Where a drive shaft leaves a vehicle's watertight aluminium hull, one piece must line up the gearbox inside with the bearing housing outside. Measure from the hull skin's outer face, along the shaft. The 3 mm skin and a second wall, 27 to 30 mm inside, both have 100.3 mm holes. The gearbox face lies 33 mm inside and the housing's flange 7 mm outside. Both units have 70 mm pilots and four M8 screws on an 85 mm circle; the gearbox's thread into its case. The housing's flange, 10 mm thick, has four 14.5 mm holes that clear the heads of the gearbox's screws. Each must come off without the other. An O-ring on the housing's pilot, 71 mm across when free, seals in this piece. The track pulls 1,050 N at 143 mm outside the skin, and drive torque peaks at 60 N m. The hull is welded, and this joint works under water. Output is 100 pieces a year.

One straight 70 mm bore centres both units, so their alignment depends on a single cut. The pad is 6061-T6, turned from thick tube with stock left on bore and faces. It is welded into both walls and only then bored, faced and drilled, because welding would pull a finished bore out of line.

The pad is 40 mm long. Its body, 100 mm across, reaches through both walls, which take the track's pull as a couple. A 108 mm flange stops it against the skin.

Four 9 mm through holes let the gearbox's screws come in from outside. These holes lead into the hull, so each screw needs a bonded sealing washer under its head. Four M8 threads, turned 45 degrees from them and 18 mm deep, hold the housing; they are blind, so they can't leak. The outer end of the bore has a 1.5 mm chamfer. It opens to 73 mm and leads the 71 mm O-ring in without cutting it.

The model, in OpenSCAD:

```openscad
/* Drive pad. Welded into the hull's skin and second wall, then bored and faced. Its one bore centres the gearbox from inside and the bearing housing from outside; each has its own screws.
z = 0 is the face against the gearbox, and z points out of the hull; the skin's outer face lies at z = 33. TUB_X and PAD_X are measured from the hull's middle. */

$fn = 96;

TUB_X = 143;
PAD_X = [110, 150];
PAD_D = 100;
PAD_FLANGE = 108;
PILOT_D = 70;
DRIVE_PCD = 85;
PAD_TAP = 18;
M8_PITCH = 1.25;
M8_CLEARANCE = 9;

length = PAD_X[1] - PAD_X[0];
wall = TUB_X - PAD_X[0];
eps = 0.01;


// A blind tapped hole down from z = 0, drilled three pitches deeper.
module tapped(d, pitch, depth) {
    core = round((d - pitch + 0.01) * 10) / 10;
    floor_z = -depth - 3 * pitch;
    rotate_extrude()
        polygon([
            [0, eps],
            [0, floor_z - core / 2 / tan(59)],
            [core / 2, floor_z],
            [core / 2, -depth],
            [d / 2, -depth],
            [d / 2, eps]
        ]);
}


module bolt_circle(pcd, count, start = 0) {
    for (k = [0 : count - 1])
        rotate([0, 0, start + 360 * k / count])
            translate([pcd / 2, 0, 0])
                children();
}


module pad_blank() {
    bore_r = PILOT_D / 2;
    pad_r = PAD_D / 2;
    flange_r = PAD_FLANGE / 2;
    rotate_extrude($fn = 192)
        polygon([
            [bore_r, 0.5], [bore_r + 0.5, 0],
            [pad_r - 1, 0], [pad_r, 1],
            [pad_r, wall],
            [flange_r, wall],
            [flange_r, length - 0.5], [flange_r - 0.5, length],
            [bore_r + 1.5, length], [bore_r, length - 1.5]
        ]);
}


difference() {
    pad_blank();
    bolt_circle(DRIVE_PCD, 4, 45)
        translate([0, 0, -eps])
            cylinder(d = M8_CLEARANCE, h = length + 2 * eps);
    translate([0, 0, length])
        bolt_circle(DRIVE_PCD, 4)
            tapped(8, M8_PITCH, PAD_TAP);
}
```
